This is the body of a driven wheel, 150 mm over its rubber tyre, for an indoor tug. Quantity: 240 a year.

Distances run along the axle from the vehicle's middle, outward. The rubber is moulded straight onto your part, 7.5 thick, from 110 to 150. Two 6204 bearings (20 x 47 x 14) sit from 104 to 136 with 4 mm between them. The axle stands still, so the outer rings turn under load. Its neck inboard of the bearings is 25 in diameter, and its tip ends at 141.

A plate sprocket, 5.3 thick with a 46 bore and four 6.6 holes on a 58 circle, bears against your part at 98 from the inboard side. A chain guard leaves a radius of 38 free between 98 and 110. The chain's plates reach out to 101 and leave a radius of 36.6 free there.

The wheel carries 515 N and passes on up to 27 N m. The bearings must be replaceable.

The loads are small and the shape is round, so the hub is turned from an aluminium billet in two set-ups. The rubber is then vulcanised onto its 135 mm rim.

Because the outer rings turn under load, a loose ring would creep in its seat. The seat is therefore bored to 46.975 for a press fit. A shoulder with a 38 bore stops the inner bearing, and a circlip at 136 holds the outer one. With the clip out, both can be pressed out.

Inboard, a 70 mm boss passes the chain guard's opening with 3 mm to spare, and the chain's plates with 1.6 mm. A pilot of 45.95 centres the sprocket, and four M6 threads, 13 deep, take its screws. At 27 N m each screw's share is 27 / 0.029 / 4 = 233 N, which the clamped joint carries by friction.

The outer face is recessed 8 mm deep, 115 wide at its floor. That gives pliers room at the circlips. The axle's tip ends 9 mm inside the rim.

CAD program (CadQuery, mm):

```python
"""Wheel hub."""

import cadquery as cq

WHEEL_W = 40
TRACK = 260
RIM_D = 135
WHEEL_BEARING, WHEEL_BEARING_X, WHEEL_SPACER = (20, 47, 14), 104, 4  # 6204
WHEEL_CLIP_X = WHEEL_BEARING_X + 2 * WHEEL_BEARING[2] + WHEEL_SPACER
HUB_X, HUB_BOSS, HUB_PILOT, HUB_BOLTS = 98, 70, 46, 58
PITCH = {3: 0.5, 4: 0.7, 5: 0.8, 6: 1, 8: 1.25, 10: 1.5, 12: 1.75}


def drilled(d, depth):
    """What a tap takes: the thread's depth at full size, then the tap drill's run-out and point."""
    core, more = d - PITCH[d], 3 * PITCH[d]
    return turned([(0, 0), (d, 0), (d, depth), (core, depth), (core, depth + more), (0, depth + more + 0.3 * core)])


def turned(profile):
    """A solid about z from its profile of (diameter, z)."""
    return (
        cq.Workplane("XZ")
        .polyline([(d / 2, z) for d, z in profile])
        .close()
        .revolve(360, (0, 0, 0), (0, 1, 0))
    )


def ring(bore, d, z0, z1):
    return turned([(bore, z0), (d, z0), (d, z1), (bore, z1)])


CLIPS = {"axle": (20, 1.2, 19, 1.3), "rocker": (16, 1, 15.2, 1.1), "hub": (47, 1.75, 49.5, 1.85), "housing": (80, 2.5, 83.5, 2.65), "sleeve": (32, 1.2, 33.7, 1.3)}  # DIN 471, 472: size, thickness, groove, its width


def groove(clip, z):
    d, _, root, width = CLIPS[clip]
    return ring(root, d + 1, z, z + width) if root < d else ring(d - 1, root, z, z + width)


RIM_X = ((TRACK - WHEEL_W) / 2, (TRACK + WHEEL_W) / 2)
HUB = [(HUB_PILOT - 1, HUB_X - 5), (HUB_PILOT - 0.05, HUB_X - 4.5), (HUB_PILOT - 0.05, HUB_X), (HUB_BOSS, HUB_X), (HUB_BOSS, RIM_X[0]), (RIM_D, RIM_X[0]), (RIM_D, RIM_X[1])]
HUB_SEAT = WHEEL_BEARING[1] - 0.025  # N7: the outer rings turn under the load; a circlip holds them too
HUB_BORE = [(38, HUB_X - 5), (38, WHEEL_BEARING_X), (HUB_SEAT, WHEEL_BEARING_X), (HUB_SEAT, WHEEL_CLIP_X + 5), (WHEEL_BEARING[1] + 2, WHEEL_CLIP_X + 6),
            (RIM_D - 20, WHEEL_CLIP_X + 6), (RIM_D - 14, RIM_X[1])]

bolt_hole = drilled(6, 13).val()
bolt_holes = (
    cq.Workplane("XY", origin=(0, 0, HUB_X))
    .polarArray(HUB_BOLTS / 2, 45, 360, 4)
    .eachpoint(lambda loc: bolt_hole.moved(loc))
)

result = (
    turned(HUB + HUB_BORE[::-1])
    .cut(groove("hub", WHEEL_CLIP_X))
    .cut(bolt_holes)
)
```
